This beam is one jaw of a paver clamp, 1,200 mm long. Measure outward and upward from the line of the gripping plates' tips, and sideways from mid-length.

- Gripping plates, 4 mm thick, lean outward 30° from vertical. Their 23 M10 bolts, at 52.5 mm pitch, are 92 mm up the slope.
- Two 40 × 90 mm sliding tubes meet the beam 137 mm out, centred 170 mm up and ±287.5 mm sideways. Packers 8 mm thick fill above and below them.
- A cylinder pulls at mid-length, 170 mm up.
- Grip: 18.7 kN, the cylinder's full pull, spread along the tips.
- Chain shackles with 10 mm pins and 14 mm jaws straddle an edge 231 mm up: at ±420 mm, 73 mm out, and at +150 mm, 65 mm out.
- As the jaw closes, guide tubes reach up to 52 mm outward of the tip line, above 110 mm, where the beam's edge stops on them.
- A brace may be welded on.
- Outdoors; 200 a year.

One folded plate can give the web for the tubes, a flange for the shackles and a sloping lip for the gripping plates. I cut it from 8 mm S355MC, the cold-forming grade, since ordinary S355 may crack at so tight a fold, and fold it three times with 8 mm inside radii, which saves long welds that would distort a 1,200 mm jaw.

The web is 122 mm high outside. That leaves 106 mm between the flanges: the 90 mm tube and two 8 mm packers. The lip leans 30° and ends 26 mm below the bolt row, so the plates can rock on its edge.

The cylinder pulls at the middle and the stones push all along, so the moment is 15.6 N/mm × 600² / 2 = 2.81 kNm, about 60 MPa. Twist is the harder load for an open fold, and the brace closes the lower corner against it.

The top flange is 93 mm wide and tapers to 28 mm at the ends, where it carries least. Shackle holes are 11 mm, mirrored about the middle. Two more holes go through the web.

The model, in FreeCAD:

```python
"""Bedding beam.

The tips of the gripping plates, here called fingers, lie at x = -360, z = 15. Outward is -X, sideways is Y and up is Z.
"""

import FreeCAD as App
import Part
from FreeCAD import Vector
from math import cos, radians, sin, tan

PAVER_W = 160
PAVER_PITCH_X = 140
LAYER_ROWS = 5
OPENING = (LAYER_ROWS - 1) * PAVER_PITCH_X + PAVER_W
INSIDE_HEIGHT, TIP_Z = 110, 15
GUIDE_H = 120
GUIDE_Z = TIP_Z + INSIDE_HEIGHT + GUIDE_H / 2
HOLE_M10 = 11
JAW_L, JAW_T, JAW_R, JAW_C = 1200, 8, 8, 122
JAW_TOP = GUIDE_Z + JAW_C / 2
BEDDING_WEB, BEDDING_EDGE, BEDDING_END, BEDDING_TAPER_Y, BEDDING_LEAN = -505, -412, -477, 400, 30
WEB_HOLE_Y, WEB_HOLE_Z = 60, 176
FINGER_T = 4
FINGER_HOLE_UP = 92
LIP_PAST = 26
BOLT_PITCH, BOLTS_PER_JAW = 52.5, 23
TILT_HOLE = (-433, 420)
BEDDING_HOLE = (-425, 150)
X, Y, Z = Vector(1, 0, 0), Vector(0, 1, 0), Vector(0, 0, 1)
SIDES = (-1, 1)


def folded(corners, t, r, width):
    """Sheet of thickness t, folded at the corners (x, z) of its middle line with the inside radius r."""
    points = [Vector(x, -width / 2, z) for x, z in corners]
    ways = [(b - a).normalize() for a, b in zip(points, points[1:])]
    radius = r + t / 2

    # points of the middle line, each with the direction across the sheet
    middle = [(points[0], ways[0].cross(Y))]
    for corner, way, after in zip(points[1:-1], ways, ways[1:]):
        half = way.getAngle(after) / 2
        setback = radius * tan(half)
        inward = (after - way).normalize()
        middle += [
            (corner - way * setback, way.cross(Y)),
            (corner + inward * (radius / cos(half) - radius), (way + after).normalize().cross(Y)),
            (corner + after * setback, after.cross(Y)),
        ]
    middle.append((points[-1], ways[-1].cross(Y)))

    # around the section: along one face of the sheet and back along the other
    edges = []
    there = [p - n * (t / 2) for p, n in middle]
    back = [p + n * (t / 2) for p, n in reversed(middle)]
    for pts, following in ((there, back), (back, there)):
        for i in range(0, len(pts) - 1, 3):
            edges.append(Part.LineSegment(pts[i], pts[i + 1]).toShape())
            if i + 3 < len(pts):
                edges.append(Part.Arc(pts[i + 1], pts[i + 2], pts[i + 3]).toShape())
        edges.append(Part.LineSegment(pts[-1], following[0]).toShape())
    section = Part.Face(Part.Wire(edges))
    return section.extrude(Y * width)


def finger_plane():
    """The fingers' gripping face: origin on their tips, y up the slope, z outward."""
    lean = radians(BEDDING_LEAN)
    up_slope = Vector(-sin(lean), 0, cos(lean))
    outward = Vector(-cos(lean), 0, -sin(lean))
    return App.Placement(Vector(-OPENING / 2, 0, TIP_Z), App.Rotation(Y * -1, up_slope, outward, "ZXY"))


def jaw_section():
    """Corners (x, z) of the beam's middle line, from the top flange's edge to the lip's."""
    top = JAW_TOP - JAW_T / 2
    lip = finger_plane().multVec(Vector(0, FINGER_HOLE_UP - LIP_PAST, FINGER_T + JAW_T / 2))
    slope = -tan(radians(BEDDING_LEAN))
    web, low = BEDDING_WEB + JAW_T / 2, JAW_TOP - JAW_C + JAW_T / 2
    return [(BEDDING_EDGE, top), (web, top), (web, low), (lip.x + (low - lip.z) * slope, low), (lip.x, lip.z)]


FINGER_BOLTS = [(k - (BOLTS_PER_JAW - 1) / 2) * BOLT_PITCH for k in range(BOLTS_PER_JAW)]
edge = BEDDING_EDGE
end = BEDDING_END
taper_y = BEDDING_TAPER_Y
shackle_holes = [TILT_HOLE, BEDDING_HOLE]
web_holes = [Vector(BEDDING_WEB, s * WEB_HOLE_Y, WEB_HOLE_Z) for s in SIDES]

beam = folded(jaw_section(), JAW_T, JAW_R, JAW_L)
cuts = []

for s in SIDES:  # the top flange tapers toward both ends
    corners = [(edge, taper_y), (end, JAW_L / 2), (edge, JAW_L / 2), (edge, taper_y)]
    taper = Part.Face(Part.makePolygon([Vector(x, s * y, JAW_TOP) for x, y in corners]))
    cuts.append(taper.extrude(Z * -JAW_T))
    for x, y in shackle_holes:
        cuts.append(Part.makeCylinder(HOLE_M10 / 2, JAW_T, Vector(x, s * y, JAW_TOP), Z * -1))

face = finger_plane()
outward = face.Rotation.multVec(Z)
for y in FINGER_BOLTS:
    start = face.multVec(Vector(y, FINGER_HOLE_UP, FINGER_T - 1))
    cuts.append(Part.makeCylinder(HOLE_M10 / 2, JAW_T + 2, start, outward))

for hole in web_holes:
    cuts.append(Part.makeCylinder(HOLE_M10 / 2, JAW_T, hole, X))

result = beam.cut(cuts).removeSplitter()
Part.show(result)
```
